- Joins a pallet hook to its shaft on a robot gripper.
- The hook is a 10 mm steel plate.
- The shaft is 25 mm. A keyless locking assembly grips between it and the hub: it needs a 34 mm H8 bore, reaches 26 mm in, and has a 62 mm flange that bears on the hub's outer end.
- At each end of the gripper two hooks from two shafts cross when folded. Their hubs start at the same distance along their shafts, and the plates must pass with at least 5 mm between them.
- Torque: up to 142 N m, if one hook jams.
- One design should serve all hooks.
- 48 a year; cement dust.

Crossing hooks need two different planes, but I want only one hub. So the hook sits at one end of it, and the hub can be mounted either way round. It has a ring 18 mm long and a 10 mm spigot for the plate. Turned over, it shifts the plate by 18 mm and leaves 8 mm between the crossing hooks.

The total of 28 mm holds the locking assembly's 26 mm. The bore runs straight through with a chamfer at both ends, so the assembly enters from either.

The ring is 70 mm in diameter: wider than the 62 mm flange, and with an 18 mm wall against the spreading taper. The seam runs round the ring's rim. The hook's eye is 70 mm wide too, so for most of the way round the two lie flush and leave no corner for a fillet. A 2 mm bevel on the ring makes room for the weld, and that depth takes the 142 N m at about 10 N/mm². Between the bevel and the 54 mm spigot is a shoulder 6 mm wide that squares the plate for welding. The spigot's end stays free of weld, since on half the hubs it faces outward and a bead there would hold the 62 mm flange off its seat.

S355 welds well to the hook. The bore is finished after welding, which would pull it out of round, and is masked when the hook is zinc plated.

CAD program (OpenSCAD, mm):

```openscad
// Hook hub.

$fn = 96;

LEAD_IN = 0.5;
HUB_D = 70;
HUB_RING = 18;
HUB_SPIGOT = 54;
HUB_BORE = 34;
HUB_WELD_BEVEL = 2;  // on the ring's rim, filled by the weld to the hook
HOOK_T = 10;
HUB_L = HUB_RING + HOOK_T;

// A solid about z from its half section of (diameter, z).
module turned(profile) {
    rotate_extrude()
        polygon([for (p = profile) [p[0] / 2, p[1]]]);
}

module hub() {
    mouth = HUB_BORE + 2 * LEAD_IN;
    turned([
        [mouth, 0],
        [HUB_D - 2, 0],
        [HUB_D, 1],
        [HUB_D, HUB_RING - HUB_WELD_BEVEL],
        [HUB_D - 2 * HUB_WELD_BEVEL, HUB_RING],
        [HUB_SPIGOT, HUB_RING],
        [HUB_SPIGOT, HUB_L - LEAD_IN],
        [HUB_SPIGOT - 2 * LEAD_IN, HUB_L],
        [mouth, HUB_L],
        [HUB_BORE, HUB_L - LEAD_IN],
        [HUB_BORE, LEAD_IN]
    ]);
}

hub();
```
